- Guides and latches an RJ45 plug and holds a separate insert with its contacts. There are twelve in a panel, 240,000 a year.
- Datum: board surface under the middle of the jack's face (y back, z up).
- Plug to IEC 60603-7: opening 11.9 x 6.8 mm from z 3.3. Latch room 6.3 wide up to z 11.8, key slot 4.06 wide up to z 13.1. The latch catches 2.4 mm behind the face. The plug's body needs 8.4 mm of depth and its 6.3 mm nose 10.7 mm.
- A metal shield encloses it: inside 15.7 wide, up to z 13.9, from y 0.2 to 19.3; ahead of y 2.4 its floor is at z 1.3. Two spring fingers 2.1 mm high, centred at z 6.6, lie beside the plug back to y 4.9.
- The insert slides in from behind: bed 9.2 wide, wings 12.4 wide at z 1.0 to 2.2, barbs 13.3 wide with rear faces at y 4.4. Its head, 12.9 wide and 1.8 high, lies from y 12.2 to 19.1 and stops it against the housing. Contacts spring up to z 6.7.
- A latched plug is pulled with 50 N. UL 94 V-0.

This is a hollow block with undercuts facing both ways, needed in large numbers: a moulding in PA6 V0, which is tough enough for a latch. The mould parts at the catches, 2.4 mm behind the face. The plug's room, with the recesses and windows at its sides, is cored from the front and the rest from the rear, so no side cores are needed.

Each catch is (6.3 - 4.06) / 2 = 1.1 mm wide and 2.2 mm thick, and takes 25 N. A rear core opens the roof behind them.

The cavity stops the body at 8.7 mm and the nose at 11 mm, 0.3 mm beyond what the plug needs. Side recesses let the shield's fingers spring back.

Grooves 12.6 mm wide guide the insert's wings. Its barbs spring out into two windows and catch on their rear faces at y 4.5, with 0.1 mm of play. Extra cores thin the heavy corners to even out shrinkage, and most cored walls have 0.5° of draft.

The model, in FreeCAD:

```python
"""Jack housing."""

import math

import FreeCAD as App
import Part
from FreeCAD import Vector

DRAFT, CORE_R = 0.5, 0.25  # on mouldings
PLATE_T = 1.5
WINDOW_Z = 18.7
STANDOFF_L = 8
BOARD_T = 1.6
BOARD_Z = PLATE_T + STANDOFF_L
BOARD_TOP = BOARD_Z + BOARD_T
JACK_W, JACK_H, SHIELD_T, SHIELD_BEND = 16.1, 13, 0.2, 0.4
JACK_D = 19.5
JACK_Z = WINDOW_Z - JACK_H / 2 - BOARD_TOP
JACK_TOP = JACK_Z + JACK_H
NICK_W = 0.35
NICK_L = 0.7
FINGER_W, FINGER_X, FINGER_Z = 2.1, 6.05, JACK_Z + 5.5
FINGER_L = 3.9
FINGER_TIP = 1
PLUG_W, PLUG_H, LATCH_W, KEY_W, CATCH_Y, STOP_Y, NOSE_Y = 11.9, 6.8, 6.3, 4.06, 2.4, 8.7, 11
PLUG_Z, LATCH_H, KEY_H = JACK_Z + 2.2, 8.5, 9.8
WALL, TRENCH_W, BEAM_ROOM = 1.2, 9.4, 3.4
BACK_Y, RECESS_H = NOSE_Y + WALL, FINGER_W + 2 * NICK_W
CORE_X, CORE_Z, CORE_W, CORE_H = 6, 11.2, 1.2, 1.5
GROOVE_W, BARB_Y, BARB, PLAY = 12.6, 4.5, 0.45, 0.1
WING_Z = 1
WING_H = 1.2


def outline(centre, dx, dz, radius):
    """An upright rounded rectangle whose corner arcs are centred dx and dz off its centre."""
    corners = []
    for x, z, start in ((dx, dz, 0), (-dx, dz, 90), (-dx, -dz, 180), (dx, -dz, 270)):
        angles = [math.radians(start + turn) for turn in (0, 45, 90)]
        corners.append(
            [centre + Vector(x + radius * math.cos(a), 0, z + radius * math.sin(a)) for a in angles]
        )
    edges = []
    for i, corner in enumerate(corners):
        edges.append(Part.Arc(*corner).toShape())
        edges.append(Part.makeLine(corner[2], corners[(i + 1) % 4][0]))
    return Part.Wire(edges)


def core(x, y, z, width, height, end_y):
    """A core with draft: its tip stands at depth y, and it widens towards end_y."""
    dx, dz = width / 2 - CORE_R, height / 2 - CORE_R
    growth = abs(end_y - y) * math.tan(math.radians(DRAFT))
    tip = outline(Vector(x, y, z + height / 2), dx, dz, CORE_R)
    end = outline(Vector(x, end_y, z + height / 2), dx, dz, CORE_R + growth)
    return Part.makeLoft([tip, end], True, True)


def front_core(x, y, z, width, height):
    return core(x, y, z, width, height, 0)


def rear_core(x, y, z, width, height):
    return core(x, y, z, width, height, JACK_D)


def plug_room():
    """What is hollow in the housing from the front."""
    room = (
        front_core(0, STOP_Y, PLUG_Z, PLUG_W, PLUG_H)
        .fuse(front_core(0, NOSE_Y, PLUG_Z + BEAM_ROOM, LATCH_W, LATCH_H - BEAM_ROOM))
        .fuse(front_core(0, FINGER_L + FINGER_TIP + 1, FINGER_Z - RECESS_H / 2, 2 * (FINGER_X + NICK_L), RECESS_H))
        .fuse(Part.makeBox(KEY_W, CATCH_Y, KEY_H, Vector(-KEY_W / 2, 0, PLUG_Z)))
    )
    for side in (-1, 1):  # windows whose rear faces catch the insert's barbs
        room = room.fuse(
            front_core(side * GROOVE_W / 2, BARB_Y, WING_Z - 2 * PLAY, 2 * (BARB + 2 * PLAY), WING_H + 4 * PLAY)
        )
    return room


def insert_room():
    """What is hollow from the rear: the contacts' trench and the insert's grooves."""
    return rear_core(0, CATCH_Y, -1, TRENCH_W, PLUG_Z + BEAM_ROOM + 1).fuse(
        rear_core(0, CATCH_Y, WING_Z - PLAY, GROOVE_W, WING_H + 2 * PLAY)
    )


width, top = JACK_W - 2 * SHIELD_T, JACK_TOP - SHIELD_T
rear_y = JACK_D - SHIELD_T
inset = (rear_y - CATCH_Y) * math.tan(math.radians(DRAFT))
body = Part.makeWedge(
    -width / 2, CATCH_Y, 0, inset, inset - width / 2,
    width / 2, rear_y, top, top - inset, width / 2 - inset,
)
top_rear_edge = max(body.Edges, key=lambda edge: edge.CenterOfMass.y + edge.CenterOfMass.z)
body = body.makeChamfer(SHIELD_T, [top_rear_edge])  # clears the bend at the shield's top rear edge

front = Part.makeBox(
    width, CATCH_Y - SHIELD_T, JACK_H - 2 * SHIELD_T, Vector(-width / 2, SHIELD_T, JACK_Z + SHIELD_T)
)
front_face = min(front.Faces, key=lambda face: face.CenterOfMass.y)
front = front.makeChamfer(SHIELD_BEND, front_face.Edges)

housing = (
    front.fuse(body)
    .removeSplitter()
    .cut(plug_room())
    .cut(insert_room())
    .cut(rear_core(0, CATCH_Y, PLUG_Z + LATCH_H, LATCH_W, JACK_H - LATCH_H))  # leaves the latch's two catches
    .cut(rear_core(0, BACK_Y, -1, width - 2 * WALL, top + 2))  # open back
)
for side in (-1, 1):  # keeps the walls even
    housing = housing.cut(rear_core(side * CORE_X, CATCH_Y, CORE_Z, CORE_W, CORE_H))
    housing = housing.cut(rear_core(side * CORE_X, STOP_Y + WALL, PLUG_Z + 1, CORE_W, PLUG_H + 1))

result = housing.removeSplitter()
Part.show(result)
```
